A drone's battery deck sits above its hub's top plate, and six of these parts set the gap. Each stands round an M3 screw that passes through 3.4 mm holes in both plates, which are 3 mm laminate. Between the plates lies a closed-cell foam mat, 5 mm thick, that seals a hatch; it must be squeezed by 30%. The mat's edge runs 5 mm from the screw's axis on one side, and the deck's edge 9 mm away on the other. Two packs weigh 5.2 kg, and a hard landing multiplies that by about 4.3, so each part carries nearly 40 N besides the pull of its screw. Expect rain and spray mist. We need 1,800 a year.

Squeezing 5 mm of foam by 30% leaves 3.5 mm, so that is the height. The part is a plain ring with a 3.4 mm bore to match the plates' holes.

The outside diameter is the free choice. At 7.4 mm the ring stays 1.3 mm clear of the mat's edge and bears on 34 mm² of laminate. If the screw pulls with 1.5 kN, that is 44 MPa, which the laminate takes flatwise; the 40 N of battery load hardly counts.

I turn it from 6061-T6 bar and part it off. Aluminium doesn't creep under the screw as a plastic ring would, so the joint stays tight. Anodising protects it from the spray. Both ends are alike, so it can't be fitted the wrong way up.

The model, in CadQuery:

```python
"""Deck spacer."""

import cadquery as cq

DECK_GAP = 3.5
DECK_SPACER = [(1.7, 0), (3.7, 0), (3.7, DECK_GAP), (1.7, DECK_GAP)]

result = cq.Workplane("XZ").polyline(DECK_SPACER).close().revolve(360, (0, 0), (0, 1))
```
